A robot's lifting shaft comes up through the roof of its arm and needs a hood, 400 a year.

Use the shaft's axis and the flat roof deck as datum, x rearward. The deck is flat to y ±50 and from x -50.5 to 87, less two rounded front corners: at x -35 the flat reaches y ±44, and from x -16 its full width. In front its edge is rounded off to x -53, and behind it the roof rises. It has a 56 mm opening. Four M4 threaded inserts lie flush in it at x -35 and 68, y ±36; screws go in from above. Between hood and deck lies 3 mm foam, to be squeezed to 2 and no further.

At the top of its travel the shaft carries a clamp collar up to z 141.5, whose screw sweeps a circle 47 across, and above it an 18 mm screw head up to z 156. Both turn. The hood may reach 300 above the deck.

It bears no load beyond a hand leaning on it, keeps out dust and water jets (IP55), and must not feed a fire.

A tall thin hood with screw seats and a sealing rim comes out of one injection mould complete. The material is PC-ABS of class V0, with 3 mm walls and draft for release.

The rim is 96 wide, within the deck's flat. At the front, 1.5 mm of its 3 mm wall stands over the deck's rounded edge, where the foam is still squeezed to about 2.3 or less. The hood tapers to 54 at the top, 203 above the deck. At the collar's height about 6 mm stays between the turning screw and the side walls, and the roof is well above the shaft's end.

Four feet, 8.2 across, reach 2 mm below the rim. They land on the deck and take the screws' force, so the foam is squeezed to 2 mm and stays there. The screw heads sit in wells open to the top, 4 mm above the rim. An M4 x 12 then grips 6 mm of its insert.

The upper rear is stepped in, with rounded corners. The gate is on a small pad at the tail, above the rim, where cutting it off doesn't touch the seal.

The part in build123d (millimetres):

```python
"""Quill cover: the hood over the lifting shaft, or quill. Here the shaft's axis stands at x -480, y 0, and the deck lies at z 646."""

import math
from functools import cache
from build123d import *

DECK = 646
HEIGHT = 849
FOAM = 2
QUILL_COVER_Z = DECK + FOAM
COVER_FOOT_D = 8.2
GATE_PAD = (8, 2.6)  # a flat on a cover's tail at which its gate is cut off
DRAFT = 1.3  # degrees, castings and mouldings
SLOPE = math.tan(math.radians(DRAFT))
COVER_WALL = 3
CORNER_R, ROOF_R = COVER_WALL / 2, COVER_WALL + 2  # in the corners between a cover's walls, and over the edges of its roof
CLEAR = {3: 3.4, 4: 4.5, 5: 5.5, 6: 6.6, 8: 9, 10: 11}


def both_sides(*places):
    return [(x, side * y) for x, y in places for side in (1, -1)]


CAP_SCREW_SEAT = 4
QUILL_COVER_FOOT, QUILL_COVER_BAND = (-532, -396, 48, 48, 64, 62, 0.9, 0.9), 662
QUILL_COVER = ((QUILL_COVER_BAND, (-529, -398, 45, 45, 62, 62, 0.56, 0.56)), (HEIGHT, (-514, -400, 27, 27, 28, 40, 0.74, 0.6)))
QUILL_TAIL = ((755, (-460, -402, 32.5, 32.5, 6, 46, 0.6, 0.58)), (HEIGHT + 2, (-460, -415, 24, 24, 6, 24, 0.6, 0.72)))
QUILL_NOTCH, QUILL_TAIL_ROOF = [(-448, 860), (-432, 768), (-385, 760)], [(-446, 846), (-414, 841)]
QUILL_SCREWS = both_sides((-515, 36), (-412, 36))


def on_plan(plan, u):
    """The point of a plan's far half: u runs over the nose (0 to 1), the side (to 2) and the tail (to 3)."""
    nose, tail, wn, wt, ln, lt, kn, kt = plan
    a, b = nose + ln, tail - lt
    flare = 1.7 * (wt - wn) / (b - a)
    arcs = ([(nose, 0), (nose + SLOPE * kn * wn, kn * (wn - flare * ln / 2)), (a - kn * ln, wn - flare * kn * ln), (a, wn)],
            [(a, wn), (a + (b - a) / 3, wn + flare * (b - a) / 3), (b - (b - a) / 3, wt), (b, wt)],
            [(b, wt), (b + kt * lt, wt), (tail - SLOPE * kt * wt, kt * wt), (tail, 0)])
    k = min(int(u), 2)
    t = u - k
    weights = ((1 - t) ** 3, 3 * t * (1 - t) ** 2, 3 * t * t * (1 - t), t**3)
    return [sum(w * p[i] for w, p in zip(weights, arcs[k])) for i in (0, 1)]


def inset(plan, by):
    nose, tail, wn, wt, ln, lt, kn, kt = plan
    return nose + by, tail - by, wn - by, wt - by, max(ln - by, 2), max(lt - by, 2), kn, kt


def plan_at(wall, z):
    (z0, low), (z1, high) = wall
    return [a + (b - a) * (z - z0) / (z1 - z0) for a, b in zip(low, high)]


def height_at(crease, x):
    k = max(sum(x > p[0] for p in crease[:-1]) - 1, 0)
    (x0, z0), (x1, z1) = crease[k : k + 2]
    return z0 + (z1 - z0) * (x - x0) / (x1 - x0)


def ring(wall, crease, inward=0.0, up=0.0, corner=False):
    """A line round a body: on a wall (or one plan), along a crease (or at one height). A corner is rounded off between its neighbours."""
    return dict(wall=wall if len(wall) == 2 else ((0, wall), (1, wall)), crease=crease if isinstance(crease, list) else [(0, crease), (1, crease)],
                inward=inward, up=up, corner=corner)


def lofted(rings, guide=None):
    """A solid lofted upward through rings, the same on both sides of y = 0. The creases' x is read on the guide plan."""
    guide, stations = guide or rings[0]["wall"][0][1], [0, 1, 2, 3]
    for x in sorted({x for r in rings for x, _ in r["crease"][1:-1]}):
        low, high = 0, 3
        for _ in range(40):
            low, high = ((low + high) / 2, high) if on_plan(guide, (low + high) / 2)[0] < x else (low, (low + high) / 2)
        stations += [low] if min(abs(low - u) for u in stations) > 0.01 else []
    stations.sort()

    def point(r, u, side):
        z = height_at(r["crease"], on_plan(guide, u)[0]) + r["up"]
        x, y = on_plan(inset(plan_at(r["wall"], z), r["inward"]), u)
        return Vector(x, side * y, z)

    def poles(r, u0, u1, side):
        a, b, c, d = (point(r, u0 + (u1 - u0) * k / 3, side) for k in range(4))
        return [a, (b * 18 + d * 2 - a * 5 - c * 9) / 6, (c * 18 + a * 2 - d * 5 - b * 9) / 6, d]

    spans = [(u0, u1, side) for u0, u1 in zip(stations, stations[1:]) for side in (1, -1)]
    lines = [k for k, r in enumerate(rings) if not r["corner"]]
    faces = [Face.make_bezier_surface([poles(r, *span) for r in rings[a : b + 1]]) for a, b in zip(lines, lines[1:]) for span in spans]
    faces += [Face(Wire([Edge.make_bezier(*poles(r, *span)) for span in spans])) for r in (rings[0], rings[-1])]
    return Solid(Shell(faces))


def grown(points, by):
    """An anticlockwise polygon with its sides moved out."""
    out = []
    for before, here, after in zip([points[-1], *points], points, [*points[1:], points[0]]):
        a, b = (Vector(*here) - Vector(*before)).normalized(), (Vector(*after) - Vector(*here)).normalized()
        out.append((here[0] + by * (a.Y + b.Y) / (1 + a.dot(b)), here[1] - by * (a.X + b.X) / (1 + a.dot(b))))
    return out


def across(profile, flare=0.0, half=130):
    """An anticlockwise side profile (x, z) drawn across the arm; it grows by flare on its way from the middle to each side."""
    levels = ((-half, flare), (0, 0), (half, flare)) if flare else ((-half, 0), (half, 0))
    return Solid.make_loft([Wire.make_polygon([(x, y, z) for x, z in grown(profile, by)]) for y, by in levels], ruled=True)


def post(place, diameter, z0, z1, widen=0.0):
    """A round boss or bore from z0 up to z1; widen is its draft, as a slope."""
    plane = Plane((*place, z0))
    if widen:
        return Solid.make_cone(diameter / 2, diameter / 2 + widen * (z1 - z0), z1 - z0, plane)
    return Solid.make_cylinder(diameter / 2, z1 - z0, plane)


def block(x0, x1, y0, y1, z0, z1):
    return Solid.make_box(x1 - x0, y1 - y0, z1 - z0, Plane((x0, y0, z0)))


def corners_of(part, hollow, least=40):
    """The edges at which a body's faces turn by more than so many degrees: into a hollow, or over a ridge."""
    normals = {}
    for face in part.faces():
        for edge in face.edges():
            normals.setdefault(edge, []).append(face.normal_at(edge @ 0.5))
    return ShapeList(edge for edge, pair in normals.items() if pair[0].get_angle(pair[-1]) > least and (pair[0].cross(pair[-1]).dot(edge % 0.5) < 0) == hollow)


def stepped_tail(body, tail, notch, roof, wall):
    """A cover whose upper rear is stepped in and down. The corners in the step are rounded, outside and in the room."""
    (x0, z0), (x1, z1), (x2, z2) = notch
    (low, plan), (high, _) = tail
    front = plan[0] + plan[4] + 1
    with BuildPart() as step:
        with BuildSketch(Plane.XZ) as profile:
            Polygon(*grown([(x0, z0), (x1, z1), (x2, z2), (x2, z0)], wall), align=None)
            fillet(profile.vertices().sort_by(Axis.X)[1], CORNER_R + wall)
        extrude(amount=130, both=True)
    with BuildPart() as stub:
        add(lofted([ring(tail, low - wall, wall), ring(tail, high, wall)]))
        cut(across([(plan[0] - 5, low - 5), (front, low - 5), *((x, height_at(roof, x) - wall) for x in (front, x2)), (x2, z0), (plan[0] - 5, z0)]))
        fillet(stub.faces().sort_by(Axis.Z)[-1].edges().filter_by(lambda edge: edge.center().X > front + 0.1), ROOF_R - wall)
    in_step = lambda edge: step.part.is_inside(edge @ 0.5, 0.01)
    with BuildPart() as cover:
        add(body)
        cut(step.part)
        if wall:
            split(bisect_by=Plane.ZX)
            fillet(corners_of(cover.part, False).filter_by(in_step).filter_by(lambda edge: edge.center().Y > 0.1), CORNER_R)
            mirror(about=Plane.ZX)
        add(stub.part)
        if not wall:
            fillet(corners_of(cover.part, True).filter_by(in_step), CORNER_R)
    return cover.part


def cut(*tools):
    add(list(tools), mode=Mode.SUBTRACT)


def moulded(outside, room, windows, feet):
    with BuildPart() as cover:
        add(outside)
        cut(room)
        cut(*windows)
        for foot in feet:
            add(foot)
    return cover.part


def cover_feet(places, z):
    return [post(p, COVER_FOOT_D, z, z + FOAM) - post(p, CLEAR[4], z, z + FOAM) for p in places]


def gate_pad(tail, rim, way):
    return block(tail - 1.5, tail, -GATE_PAD[0] / 2, GATE_PAD[0] / 2, *sorted((rim, rim + way * GATE_PAD[1])))


def screw_wells(places, seat, top, wall):
    """Wells for M4 screw heads, from their seat upward; with wall, the bulge behind each."""
    return [post(p, 8.4 + 2 * wall, seat - 2 * wall, top, SLOPE) for p in places]


def quill_cover_body(wall=0.0):
    low, top = QUILL_COVER_BAND - wall / 2, HEIGHT - wall
    high, band = low + 5, ((QUILL_COVER_Z - wall, QUILL_COVER_FOOT), (low, inset(QUILL_COVER_FOOT, 0.5)))
    ledge = (band[1], (high, plan_at(QUILL_COVER, high)))
    creases = ([ring(band, low - 1, wall), ring(band, low, wall, corner=True), ring(ledge, low + 0.5, wall), ring(ledge, high, wall)] if wall else
               [ring(band, low), ring(ledge, high - 0.5), ring(ledge, high, corner=True), ring(QUILL_COVER, high + 1)])  # the ledge's hollow corner is rounded
    body = lofted([ring(band, band[0][0], wall), *creases, ring(QUILL_COVER, top - 2, wall), ring(QUILL_COVER, top, wall, corner=True), ring(QUILL_COVER, top, wall + 2)])
    with BuildPart() as cover:
        add(stepped_tail(body, QUILL_TAIL, QUILL_NOTCH, QUILL_TAIL_ROOF, wall))
        cut(*screw_wells(QUILL_SCREWS, QUILL_COVER_Z + CAP_SCREW_SEAT, 800, wall))
    return cover.part


@cache
def quill_cover_forms():
    holes = [post(p, CLEAR[4], QUILL_COVER_Z - 1, QUILL_COVER_Z + CAP_SCREW_SEAT + 1, SLOPE / 2) for p in QUILL_SCREWS]
    return quill_cover_body() + gate_pad(QUILL_COVER_FOOT[1], QUILL_COVER_Z, 1), quill_cover_body(COVER_WALL), holes, cover_feet(QUILL_SCREWS, DECK)


result = moulded(*quill_cover_forms())
```
